Datum: pole centre on the switch's mounting plane; y toward the terminal, z forward, mm.
- Carries 100 A from a wire clamp to a contact tip, and 1.5 kA for one second.
- A 5 mm silver-nickel tip is welded on at y 9.5, on a face at z 11.2.
- An insulating arc chute, 9 wide, stands on that same face from y 15 to 19 and reaches far forward. The edge of its foot at y 19 is rounded to 2.6, which leaves room for a bend.
- The wire is pressed against a rearward face at z 28.4.
- The clamp cage spans y 24.7 to 32.7, with 9.6 × 12.1 inside; 8.4 of that height is for the wire. Its M5 screw bears on the contact's front at y 28.7 with about 2 kN.
- A rib of the cover presses on the front near y 23.6.
- For finger safety, this conductor may not reach past y 31.
- Annual quantity: 360,000.

The wire face lies 17 mm forward of the tip face, so the conductor has to step up between the arc chute and the cage. A strip bent twice does this without a joint. I blank and bend it from copper in a progressive die, which the quantity easily pays for.

The section is 9.2 × 3.2. It leaves 0.2 each side in the cage and 0.5 behind the cage's front wall. Its 29 mm² carries 100 A at 3.4 A/mm², and 1.5 kA for a second warms it by about 13 K.

The leg stands between y 19 and 22.2, against the chute's back. Both bends have an inside radius of 2.6, about 0.8 of the thickness. The pad starts at y 6.5 to carry the tip fully, and the tail ends at y 30.7. After tumbling and welding of the tip, the piece gets 3 µm of silver.

The model, in FreeCAD:

```python
"""Fixed contact."""

import FreeCAD as App
import Part
from FreeCAD import Vector

MOUTH_H = 8.4
MOUTH_Z = 20
STRIP_W = 9.2
STRIP_T = 3.2
STRIP_R = 2.6
PAD_Y, PAD_Z, LEG_Y, TAIL_Z = 6.5, 8, 19, MOUTH_Z + MOUTH_H
LIVE_Y = 30.7  # in the wire mouths live metal ends here, out of a test finger's reach


def bend_edges(shape, corners):
    """The edges across the strip at the given (y, z) corners."""
    points = [Vector(0, y, z) for y, z in corners]
    return [e for e in shape.Edges if any(e.CenterOfMass.distanceToPoint(p) < 1e-3 for p in points)]


outline = [
    (PAD_Y, PAD_Z),
    (LEG_Y + STRIP_T, PAD_Z),
    (LEG_Y + STRIP_T, TAIL_Z),
    (LIVE_Y, TAIL_Z),
    (LIVE_Y, TAIL_Z + STRIP_T),
    (LEG_Y, TAIL_Z + STRIP_T),
    (LEG_Y, PAD_Z + STRIP_T),
    (PAD_Y, PAD_Z + STRIP_T),
]
points = [Vector(-STRIP_W / 2, y, z) for y, z in outline]
profile = Part.Face(Part.makePolygon(points + points[:1]))
contact = profile.extrude(Vector(STRIP_W, 0, 0))

# inside, then outside of the two bends
inner = bend_edges(contact, [(LEG_Y, PAD_Z + STRIP_T), (LEG_Y + STRIP_T, TAIL_Z)])
contact = contact.makeFillet(STRIP_R, inner)
outer = bend_edges(contact, [(LEG_Y + STRIP_T, PAD_Z), (LEG_Y, TAIL_Z + STRIP_T)])
contact = contact.makeFillet(STRIP_R + STRIP_T, outer)

result = contact
Part.show(result)
```
